Each robot has two of these see-through side walls, 400 a year, which stand between a floor and a lid 25.4 mm apart and carry a wheel drive. From the lower front corner, floor and lid (both 3.2 mm thick) have 13.1 x 3.6 mm slots centred at 12.7 and 129.2 mm; two cross walls 3.2 mm thick, front faces at 6.35 and 136.5 mm, each push a 12.7 mm high tab through at mid-height; and an M3 screw comes up through the floor at 40 mm, reaching 6.8 mm, with a loose nut 5.5 mm across flats and 2.4 mm high. The drive's 22.6 x 12 mm case passes through from outside, centred at 70.1 mm and 9.7 mm up, its flange held by two M2 bolts 28 mm apart along the wall, while the wheel pushes up with 44 N, 15.5 mm outside the wall.

One outline does every job here, so the wall is laser-cut from clear 3.175 mm acrylic, and the same piece serves left and right. It is 146 x 25.4 mm, with four tabs that pass through floor and lid.

The drive's opening is 23.6 x 13 mm, 0.5 mm clear of the case on each side, so the case cannot wedge the brittle sheet apart. Separate bolt holes would leave webs only 1 mm wide beside it. Instead the holes are the ends of a 2.4 mm slot that runs into the opening, and no thin web is left to crack.

The wheel's load tips the flange about its edge, 6 mm from the bolts: 44 x 15.5 / 6 = 114 N, or 57 N a bolt.

A T-slot, 3.4 mm wide and 7.6 mm deep with a 5.9 x 2.8 mm pocket, holds the nut from turning, so the wall screws to the floor without a thread in the plastic.

The part in CadQuery (millimetres):

```python
"""Side plate."""

import cadquery as cq

INCH = 25.4
FROM_Y = (True, False, False)
SHEET = INCH / 8
PLAY = 0.4  # of a tab in its slot: takes sheet up to 3.3 thick and 0.2 of cutting error
WALL_HEIGHT = INCH
SIDE_LENGTH = 5.75 * INCH
TAB_WIDTH = INCH / 2
TAB_LENGTH = 2 * SHEET  # every tab stands one sheet proud
TAB_LEAD_IN = 0.3  # on the corners of each tab
SIDE_TABS_X = (12.7, 129.2)
END_MARGIN = INCH / 4
GRILLE_X = END_MARGIN
REAR_X = SIDE_LENGTH - END_MARGIN - SHEET
M3 = 3
M3_CLEARANCE = 3.4
M2_CLEARANCE = 2.4
M3_NUT = (M3, 5.5, 2.4)
WALL_SCREW_X, WALL_NUT_Z, T_SLOT_DEPTH = 40, 3.5, 7.6
AXLE_X, AXLE_Z = 64.8, 9.7
SERVO_LENGTH = 22.6
SERVO_WIDTH = 12
SERVO_MIDDLE = (SERVO_LENGTH - SERVO_WIDTH) / 2  # behind the output
SERVO_BOLT_SPAN = 28
SERVO_ROOM = 1  # the opening is this much longer and wider than the case


def tab_outline(width, height):
    """A strip whose ends stand out of a plate as tabs."""
    return cq.Sketch().rect(width, height).vertices().chamfer(TAB_LEAD_IN).reset()


_, nut_flats, nut_height = M3_NUT
plate = cq.Workplane("XY").box(SIDE_LENGTH, WALL_HEIGHT, SHEET, centered=False)
for x in SIDE_TABS_X:
    plate = plate.union(
        cq.Workplane("XY", origin=(x, WALL_HEIGHT / 2, 0))
        .placeSketch(tab_outline(TAB_WIDTH, WALL_HEIGHT + 2 * TAB_LENGTH))
        .extrude(SHEET)
    )

plate = plate.cut(
    cq.Workplane("XY")
    .pushPoints([(x + SHEET / 2, WALL_HEIGHT / 2) for x in (GRILLE_X, REAR_X)])
    .rect(SHEET + PLAY, TAB_WIDTH + PLAY)
    .extrude(SHEET)
)

# The bolt holes open into the servo's seat, so that no thin web is left to crack
servo_seat = cq.Workplane("XY", origin=(AXLE_X + SERVO_MIDDLE, AXLE_Z, 0))
plate = plate.cut(
    servo_seat.rect(SERVO_LENGTH + SERVO_ROOM, SERVO_WIDTH + SERVO_ROOM)
    .extrude(SHEET)
    .edges("|Z")
    .fillet(SERVO_ROOM)
)
plate = plate.cut(
    servo_seat.slot2D(SERVO_BOLT_SPAN + M2_CLEARANCE, M2_CLEARANCE).extrude(SHEET)
)

plate = plate.cut(
    cq.Workplane("XY", origin=(WALL_SCREW_X, 0, 0))
    .box(M3_CLEARANCE, T_SLOT_DEPTH, SHEET, centered=FROM_Y)
)
plate = plate.cut(
    cq.Workplane("XY", origin=(WALL_SCREW_X, WALL_NUT_Z, 0))
    .box(nut_flats + PLAY, nut_height + PLAY, SHEET, centered=FROM_Y)
)

result = plate
```
